- Closes the top of a probe unit's housing and squares its four corner posts.
- Datum: the housing's top face, z = 0; its middle, x = 0; its front face, y = 0.
- Fits between front and back plates, whose inner faces are y = 6 and y = 139. Side cheeks, 3 mm thick, close the housing here; their inner faces are x = ±64.5, 129 mm apart.
- Posts, 20 × 20 mm with M5 threads, end at z = −10: (±54.5, 16) and (±54.5, 129).
- A motor's encoder, 32 mm in diameter, stands at (−24, 120) and reaches up to z = −3.
- Screw heads on the moving lift rise to z = −12 at (±39, 66).
- A probe's lead moves up and down through the part: free opening of at least 50 mm round (0, 66).
- Load: the 6 kg unit is lifted by it.
- Outdoors. 15 a year.

The encoder stands 7 mm higher than the posts. Raising the whole housing for it would cost height everywhere, so I let it into the plate. With 10 mm of 6061 there is room for a pocket 35 mm wide and 8 mm deep, which keeps 1 mm free above the encoder, 1.5 mm around it and a 2 mm skin on top. The pocket comes within 1.5 mm of the plate's rear edge, where the back plate covers it.

A pocket below and countersinks above mean milling in two set-ups. Countersunk M5 screws leave the top flush, with nothing to catch the leads.

The opening is 64 × 60 mm with 22 mm corner radii. It gives the lead more than its 50 mm, has no sharp corner to chafe it, and doubles as a grip for lifting the unit. The part is tumbled, then anodised.

The grip can crush fingers: the lift's screw heads rise to 2 mm under the plate beside the opening, and a finger needs 25 mm. Even without power, the heads rise by up to 28 mm when the unit is set down on its sprung probe, so the lift must first be 25 + 28 − 2 = 51 mm below its top. So I have a warning, 60 × 20 mm, laser-marked in black on the anodised top, in the 30 mm between the opening and the plate's front edge: keep fingers out while the unit has power; to lift the unit, first run the lift at least 51 mm down from its top, then pull the unit's plug, and only then reach in. Unlike a stuck label, the marking can't peel outdoors or catch the leads. It only warns: the lift can still crush the fingers of someone who ignores it.

The model, in build123d:

```python
"""Top plate."""

from build123d import *

CLEAR = {3: 3.4, 4: 4.5, 5: 5.5, 6: 6.6, 8: 9, 10: 11}
SINK = 2.24  # head of a countersunk screw, in diameters
PROFILE_20 = (20, 6.2, 1.6, 11, 3.4, 6, 5.8, 4.2)
MODULE_W = 129
MODULE_D = 145
FACE_T = 6
END_T = 10
POST = PROFILE_20[0]
BACK_Y = MODULE_D - FACE_T
MODULE_POST_X, MODULE_POST_Y = (MODULE_W - POST) / 2, (FACE_T + POST / 2, BACK_Y - POST / 2)
MODULE_POSTS = [(x, y) for x in (-MODULE_POST_X, MODULE_POST_X) for y in MODULE_POST_Y]
TOP_WINDOW, TOP_WINDOW_R = (64, 60), 22
PROBE_Y = 66
SCREW_AT = (-24, 120)
MOTOR_POCKET = (35, 8)
DOWN = (Align.CENTER, Align.CENTER, Align.MAX)
PX = (1, 0, 0)
PY = (0, 1, 0)
PZ = (0, 0, 1)
NZ = (0, 0, -1)


def at(x, y, z, axis=PZ, along=None):
    """A place whose z is the axis, and whose x is along."""
    return Plane((x, y, z), along or (PY if axis[0] else PX), axis).location


def blind_hole(d, depth):
    Cylinder(d / 2, depth, align=DOWN, mode=Mode.SUBTRACT)


def sunk_hole(d):
    CounterSinkHole(CLEAR[d] / 2, SINK * d / 2, counter_sink_angle=90)


def end_blank():
    with BuildSketch() as blank:
        with Locations((0, MODULE_D / 2)):
            Rectangle(MODULE_W, BACK_Y - FACE_T)
    return blank.sketch


with BuildPart() as plate:
    extrude(end_blank(), -END_T)  # the finger warning, 60 x 20, is laser-marked on its top around (0, 21)
    with BuildSketch():
        with Locations((0, PROBE_Y)):
            RectangleRounded(*TOP_WINDOW, TOP_WINDOW_R)
    extrude(amount=-END_T, mode=Mode.SUBTRACT)
    with Locations(*MODULE_POSTS):
        sunk_hole(5)
    with Locations(at(*SCREW_AT, -END_T, NZ)):  # room for the motor's encoder
        blind_hole(*MOTOR_POCKET)

result = plate.part
```
